Inside the mouth of a toy dinosaur lies a tongue, which children will poke and pick at. It sits on a flat gum plate, 1.2 mm thick, with two holes of 1.95 mm on the centre line, 15 and 26 mm behind the plate's datum at the front; the plate ends at 35 mm. The teeth on each side leave 3.4 mm from the centre line at 8 mm, 5.1 mm at 18.5 mm and 7.3 mm at 33 mm, the roof of the closed mouth is 7 mm above the plate at the back, and the yearly need is 100,000.

Fingers will reach this piece, so it is moulded in PVC, with a rounded top and no thin edge to pick at. It runs from 9 to 34 mm along the plate and widens from about 5 to 10 mm, which keeps it at least 1 mm clear of the teeth.

It is 2.1 to 2.5 mm thick, so more than 4 mm stays free below the roof of the mouth. Only the first 4 mm are lower: there the tip rounds off to a blunt end, 1 mm high and just under 2 mm wide. The underside is flat, for glue and for a simple parting face.

Two pegs, 1.8 mm across, drop into the plate's holes and fix both place and direction. They are 1.1 mm long and so end just short of the plate's underside, where they can't hold the plate off its own seat.

CAD program (FreeCAD, mm):

```python
"""Tongue."""

import math
import FreeCAD as App
import Part
from FreeCAD import Vector

DRAFT = 1.0
SINK = 1.5  # a form runs this far below its own Z = 0; the tongue's is raised by 0.9 and trimmed at the parting plane
LEAD = 0.3  # lead-in chamfer
SMALL_PEG = 1.8


def section(x, low, high, wide, full):
    """Half outline across X: low to high in Y and wide in Z. full: 2 is an ellipse, 4 is nearly square."""
    k = 8 / 3 * (2 ** (-1 / full) - 0.5)
    mid, half, rise = (low + high) / 2, (high - low) / 2, wide + SINK
    lean = min(math.tan(math.radians(2 * DRAFT)) * rise, 0.1 * half)
    lower = [(low, -SINK), (low + lean, k * rise - SINK), (mid - k * half, wide)]
    upper = [(mid + k * half, wide), (high - lean, k * rise - SINK), (high, -SINK)]
    arch = Part.BSplineCurve()
    arch.buildFromPolesMultsKnots([Vector(x, y, z) for y, z in lower + upper], [4, 2, 4], [0, 0.5, 1], False, 3)
    base = Part.LineSegment(Vector(x, high, -SINK), Vector(x, low, -SINK))
    return Part.Wire([arch.toShape(), base.toShape()])


def domed(row, depth, keep):
    """Rows that close an end over depth; keep is the share of the height that stays at the tip."""
    x, low, high, wide, full = row
    mid, half = (low + high) / 2, (high - low) / 2
    return [(x + depth * (1 - math.sqrt(1 - f * f)), mid - half * (keep + (1 - keep) * f), mid + half * (keep + (1 - keep) * f), wide * f, full)
            for f in (0.1, 0.25, 0.4, 0.55, 0.7, 0.82, 0.92, 1)]


def evened(rows, count):
    """Rows at even steps on curves that pass through the given ones without overshooting."""
    steps = [math.hypot(b[0] - a[0], max(abs(v - u) for u, v in zip(a[1:4], b[1:4]))) for a, b in zip(rows, rows[1:])]
    rates = [[(v - u) / h for u, v in zip(a, b)] for a, b, h in zip(rows, rows[1:], steps)]
    slopes = [rates[0], *([2 * p * q / (p + q) if p * q > 0 else 0 for p, q in zip(a, b)] for a, b in zip(rates, rates[1:])), rates[-1]]
    out = []
    for i in range(count):
        s, k = i * sum(steps) / (count - 1), 0
        while k < len(steps) - 1 and s > steps[k]:
            s, k = s - steps[k], k + 1
        t, h = s / steps[k], steps[k]
        out.append([(1 + 2 * t) * (1 - t) ** 2 * a + t * (1 - t) ** 2 * h * p + t * t * (3 - 2 * t) * b + t * t * (t - 1) * h * q
                    for a, b, p, q in zip(rows[k], rows[k + 1], slopes[k], slopes[k + 1])])
    return out


def pin(x, d, z0, z1):
    """A round from z0 down to z1, where it has a lead-in."""
    shank = Part.makeCylinder(d / 2, z0 - z1 - LEAD, Vector(x, 0, z1 + LEAD))
    tip = Part.makeCone(d / 2 - LEAD, d / 2, LEAD, Vector(x, 0, z1))
    return shank.fuse(tip)


TONGUE_PEGS = (15, 26)
GUM_PLATE = 1.2
TONGUE = [(9, -2.4, 2.4, 1.2, 2.6), (22, -4, 4, 1.6, 2.6), (34, -5, 5, 1.6, 2.6)]  # place, low, high, half width, fullness

rows = domed(TONGUE[0], 4, 0.3) + TONGUE[1:]
tongue = Part.makeLoft([section(*row) for row in evened(rows, 10)], True, False, False, 8)
tongue.translate(Vector(0, 0, 0.9))
tongue = tongue.cut(Part.makeBox(40, 20, 5, Vector(0, -10, -5)))

result = tongue.fuse([pin(x, SMALL_PEG, 0.8, -(GUM_PLATE - 0.1)) for x in TONGUE_PEGS])
Part.show(result)
```
